Between a slider's body and its servo motor, this piece holds the drive screw's thrust bearings and takes 595 N either way. From its joint face (x 0) and the machine base (z 0), the screw axis is at z 26; the bearing pair is 22 mm across and 14 long; a coupling, 20 mm across, fills x 36 to 66, its screws tightened from below. The motor has a 25 mm shaft starting at x 56, a 30 mm pilot, and two M4 screws on a 46 mm circle. The body takes four M4 screws at y ±54.5, z 8 and 28, and has 4 mm dowels at y ±56.5, z 18. Stop pads with 7 mm stems sit at y ±27.5, z 28. A sealing band, 82 mm wide, ends here at z 44.2 in a tongue 56 mm wide, under a 58 × 5 × 2 mm bar, and the table's nose overruns the joint by up to 23.5 mm. A motor cover, 100 × 50 mm, fits behind on two M4 screws at y ±44, z 26. The housing also takes the frame's M4 earth screw, two M5 suction ports on top, and a 41 × 79 × 1 mm plate that closes the opening under the coupling; 3,000 a year.

The many faces, pockets and openings at 3,000 a year call for a die casting in A380, with slides for the bore, the coupling's chamber and the two suction ports on top. Sides lean 1°, and 3 mm ribs tie the pad bosses to the floor and roof. The bearing boss has such a rib below and a 20 mm web above.

The bearing seat and motor pilot are bored in one set-up, so that screw and motor line up. The bearings stand against a shoulder 3 mm behind the joint face, and an M24 × 1 thread behind them takes a clamping ring.

The motor seat is at x 81, where the 25 mm shaft reaches back to 56. The chamber is open below for the coupling's screws.

The raised crown starts at x 24, 0.5 mm beyond the table's nose at its furthest. A slot in it, 2.5 mm high, takes the band's tongue and the bar, which two M3 screws press from above.

One dowel has a round hole and the other a level slot, so both fit without forcing. The underside stays at least 0.7 mm above the machine base.

The part in build123d (millimetres):

```python
"""Motor housing."""

from math import cos, radians, tan
from build123d import *

AXIS_Z = 26
PITCH = {2.5: 0.45, 3: 0.5, 4: 0.7, 5: 0.8, 6: 1}
CLEARANCE = {2.5: 2.9, 3: 3.4, 4: 4.5, 5: 5.5}
FINE_PITCH = 1
STOCK = 0.5  # left on the casting's faces and bores for machining
SKIM = 0.3  # left at the edge of the cast band slot for milling
LEAD_IN = 0.3
BODY_W = 126
SHOULDER_Z = 35.5
DECK_W, DECK_Z = 100, 44.5
EDGE_R = 3
SWITCH_D = 4.2
SWITCH_Y = 47.7
TIE_Y = 54.5
TIE_Z = (8, 28)
DOWEL_D, DOWEL_L, DOWEL_Y, DOWEL_Z = 4, 12, 56.5, 18
DOWEL_DEPTH = 7
DOWEL_PLAY = 0.03
DOWEL_SLOT_L, DOWEL_SLOT_Y, DOWEL_SLOT_CORE = 11, 53.5, 29  # in each housing one dowel has a hole, and the other a level slot
BAND_SEAT_W = 83
BAND_Z = 44.2
CLAMP_IN = 4.5
CLAMP_SCREW_D = 3
CLAMP_SCREW_SINK = 4
SLOT_H, SLOT_DEPTH, SLOT_W, SLOT_CUTTER = 2.5, 7.6, 76, 25  # slot for tongue and clamp; its round ends stop and centre the clamp
DRAFT, CORE_DRAFT, PIN_DRAFT = 1, 2, 1  # cast and moulded sides lean for the die
CORNER_R, END_R = 3.4, 2.5
WALL, RIB, POCKET_R, FLOOR_R = 3.5, 3, 2, 0.6
TIE_RECESS_D = 8
PAD_Y = 27.5
PAD_Z = 28
PAD_STEM_D = 7
PAD_BOSS_D = 13
PAD_HOLE_DEPTH = 8
PAD_CORE_DEPTH = 31
GROOVE_LAND = 1.1  # joint face between a switch groove and the pockets
HOUSING_L, SHOULDER_L, CROWN_X, CROWN_Z = 64, 35, 24, 50.5
HOUSING_Z = 1.2  # the ridge at the die's parting stays 0.7 above the user's base
SET_Y = 25
PORT_Y = 44.5
PORT_THREAD = 9
PARTING_X, TIE_SEAT, PORT_CORE, PORT_DEPTH = 27, 30.5, (3.6, 8), 17
POCKET_Z, POCKET_DEPTH, BOSS_D = (6, 41), (23, 32.5), 29
FIXED_BEARING, FIXED_BEARING_X, SHOULDER_BORE = (8, 12.5, 22, 7), 3, 18  # sealed 708A
CHAMBER_X, CHAMBER_W, CHAMBER_Z, CHAMBER_STEP = (26.5, 74), 49, (41, 45), 35.5  # room for the coupling
NOSE_W, NOSE_H, MOTOR_SEAT, NOSE_BORE = 56, 44.4, 81, 27  # motor seat, inside the cover
PLATE_X = 22
PLATE_W = 79
PLATE_Z = 3.5
PLATE_R = 3
PLATE_GAP, PLATE_SCREW_Y = 0.5, 35
EARTH_AT, EARTH_FACE_D, EARTH_HOLE_L = (43, 49.8, AXIS_Z), 10, 11  # bare seat of the frame's M4 earth screw
REAR_BOSS_H = 7
RETAINER_D = 24
FLANGE_T = 5
PILOT_D, PILOT_L, MOTOR_PCD = 30, 2.5, 46  # standard 40 mm servo flange
COVER_SCREW_Y = 44
COVER_THREAD = 10
CROWN_TOP = CROWN_Z + PARTING_X * tan(radians(DRAFT))
RETAINER_X = FIXED_BEARING_X + 2 * FIXED_BEARING[3]
RETAINER_THREAD_X = RETAINER_X + 1.5 * FINE_PITCH
PLATE_MID = (HOUSING_L + PLATE_X) / 2
SIDES = (-1, 1)
TIES = [(s * TIE_Y, z) for s in SIDES for z in TIE_Z]
DOWELS = [(s * DOWEL_Y, DOWEL_Z) for s in SIDES]  # two in each joint set the housing's bearing in line with the rails
DOWEL = DOWELS[1:]
DOWEL_SLOT = [(-DOWEL_SLOT_Y, DOWEL_Z)]
PADS = [(s * PAD_Y, PAD_Z) for s in SIDES]
MOTOR_HOLE = MOTOR_PCD / 2 * cos(radians(45))
MOTOR_SCREWS = [(s * MOTOR_HOLE, AXIS_Z + s * MOTOR_HOLE) for s in SIDES]
COVER_SCREWS = [(s * COVER_SCREW_Y, AXIS_Z) for s in SIDES]
SET_SCREWS = [(CROWN_X + CLAMP_IN, s * SET_Y) for s in SIDES]
PORTS = [(CROWN_X + CLAMP_IN, s * PORT_Y) for s in SIDES]
PLATE_SCREWS = [(PLATE_MID, s * PLATE_SCREW_Y) for s in SIDES]
UP = (Align.CENTER, Align.CENTER, Align.MIN)
CUT = Mode.SUBTRACT


def outline(corners, plane=Plane.XY):
    """A sketch through corners (u, v) or (u, v, radius)."""
    turning = sum(a[0] * b[1] - a[1] * b[0] for a, b in zip(corners, corners[1:] + corners[:1]))
    with BuildSketch(plane) as sketch:
        with BuildLine():
            Polyline(*[c[:2] for c in corners[::1 if turning > 0 else -1]], close=True)
        make_face()
        for u, v, radius in (c for c in corners if len(c) == 3):
            fillet(sketch.vertices().sort_by_distance((u, v, 0))[0], radius)
    return sketch.sketch


def symmetric(half):
    return half + [(-c[0], *c[1:]) for c in reversed(half)]


def turned(steps):
    """A solid of revolution about z through (diameter, z)."""
    with BuildPart() as part:
        revolve(outline([(d / 2, z) for d, z in steps], Plane.XZ), Axis.Z)
    return part.part


def drill_point(d):
    return d / 2 / tan(radians(70))


def tap_drill_depth(d, thread):
    return thread + 3 * PITCH[d]


def tapped(d, thread, depth=None):
    """A blind coarse thread with its core hole, down from z = 0."""
    core, depth = d - PITCH[d], depth or tap_drill_depth(d, thread)
    return turned([(0, 0), (d, 0), (d, -thread), (core, -thread), (core, -depth), (0, -depth - drill_point(core))])


def drilled(d, depth):
    """A blind hole with a lead-in, down from z = 0."""
    return turned([(0, 0), (d + 2 * LEAD_IN, 0), (d, -LEAD_IN), (d, -depth), (0, -depth - drill_point(d))])


def reamed(d, depth):
    """A blind reamed hole over its pilot, down from z = 0."""
    pilot = round(d) - 0.2
    return turned([(0, 0), (d + 2 * LEAD_IN, 0), (d, -LEAD_IN), (d, -depth), (pilot, -depth), (pilot, -depth - 1), (0, -depth - 1 - drill_point(pilot))])


def facing(x, way, points):
    """Places on an end face at x whose z looks along way * X, at each (y, z)."""
    return [Location((x, y, z), (0, 90 * way, 0)) for y, z in points]


def level(z, points, way=1):
    """Places on a face at height z that looks up, or down, at each (x, y)."""
    return [Location((x, y, z), (0 if way > 0 else 180, 0, 0)) for x, y in points]


def drafted_block(parting, end, width, z0, z1, end_radius=0):
    """A block that tapers from the die's parting to its end; its sizes hold at the joint face."""
    grow = abs(parting) * tan(radians(DRAFT))
    way = 1 if end > parting else -1
    with BuildPart() as block:
        with BuildSketch(Plane((parting, 0, (z0 + z1) / 2), (0, way, 0), (way, 0, 0))):
            RectangleRounded(width + 2 * grow, z1 - z0 + 2 * grow, CORNER_R)
        extrude(amount=abs(end - parting), taper=DRAFT)
        if end_radius:
            fillet(block.faces().sort_by(Axis.X)[-1].edges(), end_radius)
    return block.part


def deck_step(crown_x, crown_z):
    """The side view of what lies above a housing's deck, in front of its rounded crown."""
    lean = (crown_z - DECK_Z) * tan(radians(CORE_DRAFT))
    back, sky = crown_x + 2 * EDGE_R, crown_z + EDGE_R
    return outline([(-WALL, DECK_Z), (crown_x, DECK_Z), (crown_x + lean, crown_z, EDGE_R), (back, crown_z), (back, sky), (-WALL, sky)], Plane.XZ)


def deck_edges(part):
    on_deck = [e for e in part.edges().filter_by(GeomType.LINE) if abs(e.center().Z - DECK_Z) < 0.01]
    return [e for e in on_deck if abs(e.tangent_at().X) > 0.9]


def rib_pockets(boss_d, floor, roof):
    """The four pockets of a joint face, between the ribs that carry the bearing and the pads. The face shuts the ends of the switch grooves."""
    wall, bay, top, eave = TIE_Y - 5, DOWEL_Y - 4, SWITCH_Y - SWITCH_D / 2 - GROOVE_LAND, DECK_Z - 2.5
    side = [(wall, floor), (wall, DOWEL_Z - 8), (bay, DOWEL_Z - 4), (bay, DOWEL_Z + 4), (wall, DOWEL_Z + 8),
            (wall, TIE_Z[1] + 4), (top, SHOULDER_Z + 1), (top, eave), (top - 4, eave), (top - 7, roof)]
    with BuildSketch(Plane.YZ.offset(-STOCK)) as plan:
        add(outline(symmetric(side)))
        with Locations((0, AXIS_Z)):
            Circle(boss_d / 2, mode=CUT)
            Rectangle(0.7 * boss_d, roof, align=(Align.CENTER, Align.MIN), mode=CUT)
        with Locations(*PADS):
            Circle(PAD_BOSS_D / 2, mode=CUT)
        with Locations((0, AXIS_Z), *PADS):
            Rectangle(RIB, 2 * roof, mode=CUT)
        fillet(plan.vertices().filter_by(lambda v: min(abs(v.Y - AXIS_Z), abs(v.Y - PAD_Z)) > 0.01 or abs(v.X) > wall - 1), POCKET_R)
    return plan.sketch.faces().sort_by(lambda f: abs(f.center().Y))


def pockets(faces, depth):
    """The cores that sink these faces, with draft and a round floor edge."""
    with BuildPart() as cores:
        extrude(faces, depth, taper=CORE_DRAFT)
        floors = cores.faces().filter_by(lambda f: abs(abs(f.center().X - faces[0].center().X) - depth) < 0.01)
        fillet(floors.edges(), FLOOR_R)
    return cores.part


def core_pin(d, depth, draft=PIN_DRAFT):
    """A cored hole, d at its mouth, down from z = 0."""
    return turned([(0, 0), (d, 0), (d - 2 * depth * tan(radians(draft)), -depth), (0, -depth)])


def dowel_slot(depth, stock=0):
    """The slot of a housing's second dowel, down from z = 0: as milled, or with stock and draft as cast."""
    with BuildPart() as slot:
        with BuildSketch(-Plane.XY):
            SlotOverall(DOWEL_SLOT_L - stock, DOWEL_D + DOWEL_PLAY - stock, rotation=90)
        extrude(amount=depth, taper=PIN_DRAFT if stock else 0)
    return slot.part


def tie_core(seat, end):
    """The cored hole of a housing screw and the recess for its head, along z."""
    mouth = CLEARANCE[4] + 2 * (seat + STOCK) * tan(radians(PIN_DRAFT))
    floor = TIE_RECESS_D - 2 * (end - seat) * tan(radians(CORE_DRAFT))
    return turned([(0, -STOCK), (mouth, -STOCK), (CLEARANCE[4], seat), (floor, seat), (TIE_RECESS_D, end), (0, end)])


def band_slot(crown_x, stock=0):
    with BuildSketch(Plane.XY.offset(BAND_Z)) as slot:
        with Locations((crown_x + SLOT_DEPTH - SLOT_CUTTER / 2, 0)):
            SlotOverall(SLOT_W - 2 * stock, SLOT_CUTTER - 2 * stock, rotation=90)
    return slot.sketch


def slot_core(crown_x):
    """The band's slot as cast, and the trough in the deck that leads the tongue to it."""
    closing, fall = SLOT_DEPTH * tan(radians(1.5)), (crown_x + STOCK) * tan(radians(DRAFT))
    low, high, end = BAND_Z + 0.25, BAND_Z + SLOT_H - 0.25, crown_x + SLOT_DEPTH
    with BuildPart() as core:
        extrude(outline([(crown_x - 1, low), (crown_x, low), (end, low + closing), (end, high - closing), (crown_x, high), (crown_x - 1, high)], Plane.XZ), SLOT_W, both=True)
        extrude(band_slot(crown_x, SKIM), SLOT_H, mode=Mode.INTERSECT)
        extrude(outline([(-STOCK, BAND_Z - fall), (crown_x, BAND_Z), (crown_x, DECK_Z), (-STOCK, DECK_Z)], Plane.XZ), SLOT_W / 2 + STOCK, both=True)
    return core.part


def coupling_chamber():
    """The room that the bottom slide leaves in the motor housing."""
    with BuildPart() as chamber:
        for x0, top in zip((CHAMBER_X[0], CHAMBER_STEP), CHAMBER_Z):
            with BuildSketch():
                with Locations(((x0 + CHAMBER_X[1]) / 2, 0)):
                    RectangleRounded(CHAMBER_X[1] - x0, CHAMBER_W, CORNER_R)
            extrude(amount=top, taper=CORE_DRAFT)
    return chamber.part


def bearing_core():
    """The room that the axial slide leaves in the motor housing, along z."""
    slope, bore = 2 * tan(radians(PIN_DRAFT)), FIXED_BEARING[2] - STOCK
    start, step, end = FIXED_BEARING_X + STOCK, CHAMBER_X[0] + WALL, MOTOR_SEAT + STOCK
    return turned([(0, start), (bore - slope * (step - start), start), (bore, step), (NOSE_BORE - 2 * slope * (end - step), step), (NOSE_BORE, end), (0, end)])


def motor_housing_casting():
    tie_hole, axial_core, knock_out = tie_core(TIE_SEAT, SHOULDER_L), bearing_core(), core_pin(DOWEL_D + 2, SHOULDER_L - DOWEL_L)
    dowel_core, dowel_blade = core_pin(DOWEL_D - 0.8, DOWEL_L + STOCK), dowel_slot(DOWEL_SLOT_CORE, STOCK)
    pad_core, throat = core_pin(PAD_STEM_D - STOCK, PAD_CORE_DEPTH), core_pin(SHOULDER_BORE, FIXED_BEARING_X + 2 * STOCK, CORE_DRAFT)
    port_core = core_pin(*PORT_CORE)
    inner, outer, boss = NOSE_W / 2 + 0.5, DECK_W / 2 - WALL, COVER_SCREW_Y - 4
    floor, roof, under, over = PLATE_Z + 4.5, CROWN_Z - WALL, AXIS_Z - REAR_BOSS_H / 2, AXIS_Z + REAR_BOSS_H / 2
    rear = [(inner, floor), (outer, floor), (outer, under), (boss, under), (boss, over), (outer, over), (outer, roof), (inner, roof)]
    with BuildPart() as casting:
        for end in (-STOCK, HOUSING_L):
            add(drafted_block(PARTING_X, end, DECK_W, HOUSING_Z, CROWN_Z))
        extrude(deck_step(CROWN_X, CROWN_Z + 2 * SKIM), BODY_W, both=True, mode=CUT)
        fillet(deck_edges(casting), EDGE_R)
        add(drafted_block(PARTING_X, -STOCK, BODY_W, HOUSING_Z, SHOULDER_Z))
        add(drafted_block(PARTING_X, SHOULDER_L, BODY_W, HOUSING_Z, SHOULDER_Z, END_R))
        with Locations((CROWN_X, 0, BAND_Z)):
            Box(HOUSING_L, BAND_SEAT_W, DECK_Z - BAND_Z, align=(Align.MAX, Align.CENTER, Align.MIN), mode=CUT)
        add(slot_core(CROWN_X), mode=CUT)
        with Locations(*level(CROWN_Z + STOCK, PORTS)):
            add(port_core, mode=CUT)
        # The nose carries the motor and pilots its cover
        with BuildSketch(Plane.YZ.offset(HOUSING_L)):
            with Locations((0, AXIS_Z)):
                RectangleRounded(NOSE_W, NOSE_H, POCKET_R)
        extrude(amount=MOTOR_SEAT + STOCK - HOUSING_L, taper=DRAFT)
        # Pockets from both ends, and the coupling's chamber from below
        front = rib_pockets(BOSS_D, *POCKET_Z)
        add(pockets(front[:2], POCKET_DEPTH[0] + STOCK), mode=CUT)
        add(pockets(front[2:], POCKET_DEPTH[1] + STOCK), mode=CUT)
        back = Plane((HOUSING_L, 0, 0), (0, -1, 0), (-1, 0, 0))
        add(pockets([outline([(s * y, z, POCKET_R) for y, z in rear], back).face() for s in SIDES], HOUSING_L - CHAMBER_STEP), mode=CUT)
        add(coupling_chamber(), mode=CUT)
        with BuildSketch():
            with Locations((PLATE_X - 0.2, 0)):
                RectangleRounded(HOUSING_L, PLATE_W + 3 * PLATE_GAP, PLATE_R, align=(Align.MIN, Align.CENTER))
        extrude(amount=PLATE_Z, taper=2 * CORE_DRAFT, mode=CUT)
        for core, x, way, points in ((axial_core, 0, 1, [(0, AXIS_Z)]), (throat, -STOCK, -1, [(0, AXIS_Z)]), (pad_core, -STOCK, -1, PADS),
                                     (tie_hole, 0, 1, TIES), (knock_out, SHOULDER_L, 1, DOWEL), (dowel_core, -STOCK, -1, DOWEL), (dowel_blade, -STOCK, -1, DOWEL_SLOT)):
            with Locations(*facing(x, way, points)):
                add(core, mode=CUT)
    return casting.part


bore, core, pilot_floor = FIXED_BEARING[2], RETAINER_D - FINE_PITCH, MOTOR_SEAT - PILOT_L - 0.5
seat = turned([(0, FIXED_BEARING_X), (bore, FIXED_BEARING_X), (bore, RETAINER_X - 1), (core, RETAINER_X - 0.5), (core, RETAINER_THREAD_X),
               (RETAINER_D, RETAINER_THREAD_X), (RETAINER_D, CHAMBER_STEP), (0, CHAMBER_STEP)])
pilot = turned([(0, pilot_floor), (PILOT_D, pilot_floor), (PILOT_D, MOTOR_SEAT - 0.5), (PILOT_D + 1, MOTOR_SEAT), (0, MOTOR_SEAT)])
port = tapped(5, PORT_THREAD, PORT_DEPTH)
holes = ((seat, 0, 1, [(0, AXIS_Z)]), (pilot, 0, 1, [(0, AXIS_Z)]), (drilled(PAD_STEM_D, PAD_HOLE_DEPTH), 0, -1, PADS),
         (reamed(DOWEL_D + DOWEL_PLAY, DOWEL_DEPTH), 0, -1, DOWEL), (dowel_slot(DOWEL_DEPTH), 0, -1, DOWEL_SLOT), (tapped(4, COVER_THREAD), HOUSING_L, 1, COVER_SCREWS))
with BuildPart() as housing:
    add(motor_housing_casting())
    split(bisect_by=Plane.YZ)
    split(bisect_by=Plane.YZ.offset(MOTOR_SEAT), keep=Keep.BOTTOM)
    for hole, x, way, points in holes:
        with Locations(*facing(x, way, points)):
            add(hole, mode=CUT)
    with Locations(*facing(MOTOR_SEAT, 1, MOTOR_SCREWS)):
        Hole(4 / 2, 2 * FLANGE_T)
    extrude(band_slot(CROWN_X), SLOT_H, mode=CUT)
    with Locations(*level(CROWN_TOP, SET_SCREWS)):
        CounterSinkHole(CLAMP_SCREW_D / 2, CLAMP_SCREW_SINK / 2, CROWN_TOP - BAND_Z - SLOT_H, 90)
    with Locations(Location(EARTH_AT, (-90, 0, 0))):
        Cylinder(EARTH_FACE_D / 2, WALL, align=UP, mode=CUT)
        Hole(4 / 2, EARTH_HOLE_L)
    # M5 suction ports into the outer pockets
    with Locations(*level(CROWN_Z, PORTS)):
        add(port, mode=CUT)
        Cylinder(5 / 2, EDGE_R, align=UP, mode=CUT)
    with Locations(*PLATE_SCREWS):
        Hole(3 / 2, DOWEL_Z)

result = housing.part
```
